Four fingers of an artificial hand each need a soft end that grips a cup or a pen and feels acceptable to the touch, so 2,000 a year. It goes over a rigid post, 16 mm high, on a shoulder of 14.2 × 12.8 mm. From the shoulder up, the post is 8 × 7 mm for the first 3 mm, widens to 9 × 8 mm, and then tapers to 6.4 × 5.4 mm at its top. The tip may rise 26 mm above the shoulder. It must stay on when a 1 kg object drags at it or 50 N press on it, and come off for replacement without tools. Skin oils and cleaning agents are part of daily life.

Silicone grips well, stands up to skin oils and cleaning, and stretches enough to use the post's own barb as the fastening. The cavity copies the post's outline. Its mouth is 0.5 mm a side narrower than the barb, so the cap snaps behind it and can still be pulled off.

The outside continues the shoulder's 14.2 × 12.8 mm and closes to a rounded end at 23 mm. That leaves about 3 mm of rubber on the gripping side and 7 mm beyond the post's end, where a finger meets a table first. The end lies toward the back, so the pad slopes up to it as on a real finger.

The cap is pressed in a two-part mould round a core and stripped off. The same stretch that fits it to the post frees it from the tool.

The part in CadQuery (millimetres):

```python
"""Fingertip."""

import math
import cadquery as cq

FINGERTIP = [(0, 7.1, -6.4, 6.4), (7, 7.1, -6.4, 6.2), (14, 6.8, -6, 5.8), (18.5, 5.9, -4.7, 5.2), (21.5, 4.1, -2.6, 4.1), (23, 1.5, -0.1, 2.3)]
FINGERTIP_CORE = [(0, 8, 7), (3, 8, 7), (3.4, 9, 8), (16, 6.4, 5.4)]


def oval(half, ys, z, fullness, count=32):
    """A closed section at height z; fullness 2 is an ellipse and 8 nearly square."""
    mid = sum(ys) / 2
    points = []
    for k in range(count):
        c, s = -math.sin(2 * math.pi * k / count), math.cos(2 * math.pi * k / count)
        r = (abs(c) ** fullness + abs(s) ** fullness) ** (-1 / fullness)
        points.append(cq.Vector(r * c * half, mid + r * s * (ys[1] - ys[0]) / 2, z))
    return cq.Wire.assembleEdges([cq.Edge.makeSpline(points, periodic=True, parameters=list(range(count + 1)))])


def even(rows, count):
    """Rows at even steps on curves that pass through the given ones without overshoot."""
    steps = [math.hypot(b[0] - a[0], max(abs(v - u) for u, v in zip(a[1:], b[1:]))) for a, b in zip(rows, rows[1:])]
    rates = [[(v - u) / h for u, v in zip(a, b)] for a, b, h in zip(rows, rows[1:], steps)]
    slopes = [rates[0], *([2 * p * q / (p + q) if p * q > 0 else 0 for p, q in zip(a, b)] for a, b in zip(rates, rates[1:])), rates[-1]]
    out = []
    for i in range(count):
        s, k = i * sum(steps) / (count - 1), 0
        while k < len(steps) - 1 and s > steps[k]:
            s, k = s - steps[k], k + 1
        t, h = s / steps[k], steps[k]
        out.append([(1 + 2 * t) * (1 - t) ** 2 * a + t * (1 - t) ** 2 * h * p + t * t * (3 - 2 * t) * b + t * t * (t - 1) * h * q
                    for a, b, p, q in zip(rows[k], rows[k + 1], slopes[k], slopes[k + 1])])
    return out


def core_body(rows):
    """The barbed core over which a cap is drawn."""
    sections = [
        cq.Sketch().rect(w, d).vertices().fillet(0.36 * min(w, d)).moved(cq.Location(cq.Vector(0, 0, z)))
        for z, w, d in rows
    ]
    return cq.Workplane("XY").placeSketch(*sections).loft(ruled=True)


def cap_section(row, fullness):
    z, half, front, back = row
    return oval(half, (front, back), z, fullness, count=24)


def cap_body(rows, fullness):
    sections = [cap_section(row, fullness - (fullness - 2.2) * (row[0] / rows[-1][0]) ** 2) for row in even(rows, 12)]
    return cq.Workplane(obj=cq.Solid.makeLoft(sections))


result = cap_body(FINGERTIP, 3).cut(core_body(FINGERTIP_CORE))
```
